Side handle for a large pot that two people carry full.
- Datum: the midpoint between the two fixing screws; "in" means towards the pot.
- It fits over two parallel steel legs, 4 mm thick and 110 mm over their outsides. They end 7 mm out from the datum, 24.4 mm high there, and grow by 1 degree on each edge towards the pot.
- An M4 × 6 screw with an 8 mm head, 3.1 mm high, goes into each leg from outside.
- The legs bend out of a steel back, at an inner radius of 5 mm. The back's outer face has a radius of 189 mm about the pot's axis, which is 226 mm in from the datum. The handle must end short of it.
- Hot rivet heads stand between the legs, up to 32 mm in from the datum. Fingers must not reach them.
- Load: 300 N upwards at the middle of the grip.
- Beside a gas flame and steam; gripped with bare hands.
- 40,000 a year, two to a pot.

Bare hands near a flame call for a material that insulates and doesn't soften, so the handle is phenolic, compression moulded. It parts at mid height, and the arms have 1.5 degrees of draft. A slide cores both slots, which taper by 1 degree, and a pin from each side forms the screw's hole and recess.

The handle is a closed loop 120 mm wide. The grip is an oval, 15 × 24 mm with the long side upright, because the load is vertical: 300 N over a 92 mm span gives 6,900 / 848 = 8 MPa at most. A guard bar, 5 mm thick and 30 mm high, closes the loop on the pot's side and stands nearly 3 mm clear of the rivet heads. Between guard and grip there are 25 mm for the fingers.

The arms are 14 mm thick and 36 mm high round the legs. Each screw head sits in a 9.5 mm recess and draws its leg against the slot's outer wall, with about 2 mm of phenolic between.

CAD program (FreeCAD, mm):

```python
"""Handle."""

import math

import FreeCAD as App
import Part
from FreeCAD import Vector

ARM_L = 39
ARM_H = 36
ARM_T = 14
HANDLE_W = 120
ARM_FILLET = 2.5
GRIP_X, GRIP_W, GRIP_H, GUARD_X, GUARD_T, GUARD_H = 8, 15, 24, -27, 5, 30
SUPPORT_T = 4
SUPPORT_H = 26
SUPPORT_W = 110
LEG_PAST, LEG_TAPER, SLOT_PLAY, SLOT_ROOM = 7, 1, 0.5, 0.8  # play in height, and room on a leg's inner side
SCREW_HOLE = 4.5
SCREW_SINK_D = 9.5
SCREW_SINK = 2
DRAFT = 1.5


def tan(degrees):
    return math.tan(math.radians(degrees))


def tapered_block(width, depth, length, taper, base, direction):
    """A block that narrows along direction from a width x depth rectangle centred on base."""
    x, z, inset = width / 2, depth / 2, length * tan(taper)
    block = Part.makeWedge(
        -x, 0, -z, -z + inset, -x + inset,
        x, length, z, z - inset, x - inset,
    )
    block.Placement = App.Placement(base, App.Rotation(Vector(0, 1, 0), direction))
    return block


def drafted_block(width, depth, height, base):
    """A block that narrows both up and down from its middle plane, by height each way."""
    upper = tapered_block(width, depth, height, DRAFT, base, Vector(0, 0, 1))
    lower = tapered_block(width, depth, height, DRAFT, base, Vector(0, 0, -1))
    return upper.fuse(lower)


def mirrored(shape):
    return shape.mirror(Vector(0, 0, 0), Vector(0, 1, 0))


def leg_half(x):
    """Half the height of a support's leg at x from the screw; it tapers with the slot that it fits."""
    return SUPPORT_H / 2 - (x + ARM_L) * tan(LEG_TAPER)


def handle_slots():
    """The two slots for the support's legs; each screw draws its leg against the outer wall."""
    end, mouth = LEG_PAST + SLOT_ROOM, -ARM_L - 1
    length = end - mouth
    thickness = SUPPORT_T + SLOT_ROOM
    y = (SUPPORT_W - thickness) / 2
    return [
        tapered_block(
            thickness + 2 * length * tan(LEG_TAPER),
            2 * leg_half(mouth) + SLOT_PLAY,
            length,
            LEG_TAPER,
            Vector(mouth, side * y, 0),
            Vector(1, 0, 0),
        )
        for side in (1, -1)
    ]


def handle_sink():
    """The hole and recess for a screw, at +y."""
    floor = SUPPORT_W / 2 + SCREW_SINK
    axis = Vector(0, 1, 0)
    hole = Part.makeCylinder(
        SCREW_HOLE / 2, SCREW_SINK + 1, Vector(0, floor - SCREW_SINK - 1, 0), axis
    )
    recess = Part.makeCone(
        SCREW_SINK_D / 2, SCREW_SINK_D / 2 + 0.2, 2 * SCREW_SINK, Vector(0, floor, 0), axis
    )
    return hole.fuse(recess)


def handle_body():
    r = ARM_H / 2
    top, bottom = Vector(0, 0, r), Vector(0, 0, -r)
    outline = Part.Wire([
        Part.Arc(top, Vector(r, 0, 0), bottom).toShape(),
        Part.makePolygon([
            bottom, Vector(-2 * ARM_L, 0, -r), Vector(-2 * ARM_L, 0, r), top
        ]),
    ])
    outline = Part.Face(outline).extrude(Vector(0, HANDLE_W, 0))

    arm = drafted_block(
        ARM_L + ARM_H,
        ARM_T,
        ARM_H,
        Vector((ARM_H - ARM_L) / 2, (HANDLE_W - ARM_T) / 2, 0),
    )
    arm = arm.common(outline).removeSplitter()
    # the rims of the two sides, without the edges that run across the arm
    rims = [
        e for e in arm.Edges
        if e.CenterOfMass.x > 2 - ARM_L
        and abs(e.CenterOfMass.z) > 1
        and e.BoundBox.YLength < ARM_T / 2
    ]
    arm = arm.makeFillet(ARM_FILLET, rims)

    # half of the grip, from the middle into the arm
    ellipse = Part.Ellipse(
        Vector(GRIP_X, 0, GRIP_H / 2),
        Vector(GRIP_X + GRIP_W / 2, 0, 0),
        Vector(GRIP_X, 0, 0),
    )
    grip = Part.Face(Part.Wire([ellipse.toShape()])).extrude(
        Vector(0, (HANDLE_W - ARM_T) / 2, 0)
    )
    half = arm.fuse(grip)

    # the guard closes the loop and keeps the fingers off the hot rivets
    guard = drafted_block(GUARD_T, HANDLE_W - ARM_T, GUARD_H / 2, Vector(GUARD_X, 0, 0))
    return half.multiFuse([mirrored(half), guard]).removeSplitter()


handle = handle_body()
for slot in handle_slots():
    handle = handle.cut(slot)
sink = handle_sink()
handle = handle.cut(sink).cut(mirrored(sink)).removeSplitter()

result = handle
Part.show(result)
```
